A short mast carries the drone's satellite receiver, and it folds backward for packing. You're designing the fixed half of its hinge. Measure from the hinge pin's centre, with y forward.

The hub's top plate is 2 mm thick, with its underside 11.5 mm below the pin. It has an open notch 34 mm wide, from y = 10 back to its rear edge, and M3 clearance holes at (±21.5, 0) and (0, 16). Inside the hub, the flight controller's top is 22.5 mm below the pin. The mast's tongue is 4 mm thick and reaches 3 mm below the pin, which is 2 mm in diameter and 8 long. A locking sleeve with a 9.1 mm bore slides down round the hinge and needs a seat 2.5 mm below the pin.

A 3 mm cable, already wearing a bigger plug, goes down into the hub at (11, 2). A slit rubber grommet with a 3.2 mm bore protects it there, and fits a 6 mm hole in a 4 mm panel. Landing loads are about 0.15 N m. Quantity: 150.

The foot goes in from below, so its flange bears on the plate's underside and its post stands up through the notch. The flange is 52 x 29 mm, which reaches all three screw holes past the notch. At 4 mm thick it takes M3 threads directly and stays 7 mm above the flight controller.

The post is 11 mm in diameter up to the sleeve's seat, then 9 mm, which fits the 9.1 mm bore. A slot 4.1 mm wide splits the top into two cheeks. Its flat floor lies 3.05 mm below the pin, just under the tongue, and acts as the stop. The pin hole is 1.98 mm, so the pin is a press fit, and the sleeve then covers its ends.

The cable's plug would not pass a closed hole. The 6 mm hole therefore opens to the rear edge by a 3.4 mm gap, and the cable is laid in from the side. The slit grommet, put round the cable and snapped into the hole, then keeps it from slipping out through the gap. The part is milled from 6061-T6 bar, with the pin hole reamed through both cheeks together.

CAD program (CadQuery, mm):

```python
"""Mast foot."""

import cadquery as cq

LEAD_IN = 0.5
PLATE = 2
HUB_Z, HUB_GAP = 303, 26
FLOOR = HUB_Z + PLATE
CEILING = FLOOR + HUB_GAP
MAST_Z = 342.5
MAST_PIN = (2, 8)
MAST_FLANGE = (52, -7, 22, 4)  # width, from, to, thickness
MAST_PIN_PRESS = 0.02
MAST_SCREWS, MAST_LEAD = [(-21.5, 0), (21.5, 0), (0, 16)], (11, 2, 6)
MAST_LEAD_GAP = 3.4  # the GNSS lead is laid in from the side, with its plug on
MAST_POST, MAST_SEAT, MAST_FORK, MAST_FORK_TOP, MAST_SLOT = 11, -2.5, 9, 3.5, 4.1
STEM_TONGUE = (6, 4)
MAST_SLOT_FLOOR = -STEM_TONGUE[0] / 2 - 0.05

width, back, front, thickness = MAST_FLANGE
top = CEILING - MAST_Z
lead_x, lead_y, lead_diameter = MAST_LEAD

flange = (
    cq.Workplane("XY", origin=(0, (back + front) / 2, top))
    .rect(width, front - back)
    .extrude(-thickness)
    .edges("|Z")
    .fillet(4)
)
post = cq.Workplane("XY", origin=(0, 0, top)).circle(MAST_POST / 2).extrude(MAST_SEAT - top)
fork = cq.Workplane("XY", origin=(0, 0, top)).circle(MAST_FORK / 2).extrude(MAST_FORK_TOP - top)
slot = cq.Workplane("XY", origin=(0, 0, MAST_SLOT_FLOOR)).box(
    MAST_SLOT, 2 * MAST_POST, MAST_POST, centered=(True, True, False)
)
pin = cq.Workplane("YZ").circle((MAST_PIN[0] - MAST_PIN_PRESS) / 2).extrude(MAST_FORK / 2, both=True)
lead_gap = (
    cq.Workplane("XY", origin=(lead_x, lead_y - width / 2, top))
    .rect(MAST_LEAD_GAP, width)
    .extrude(-thickness)
)

result = (
    flange.union(post)
    .union(fork)
    .cut(slot)
    .cut(pin)
    .copyWorkplane(cq.Workplane("XY", origin=(0, 0, top)))
    .pushPoints(MAST_SCREWS)
    .hole(3, thickness)
    .pushPoints([(lead_x, lead_y)])
    .cskHole(lead_diameter, lead_diameter + 2 * LEAD_IN, 90, thickness)
    .cut(lead_gap)
)
```
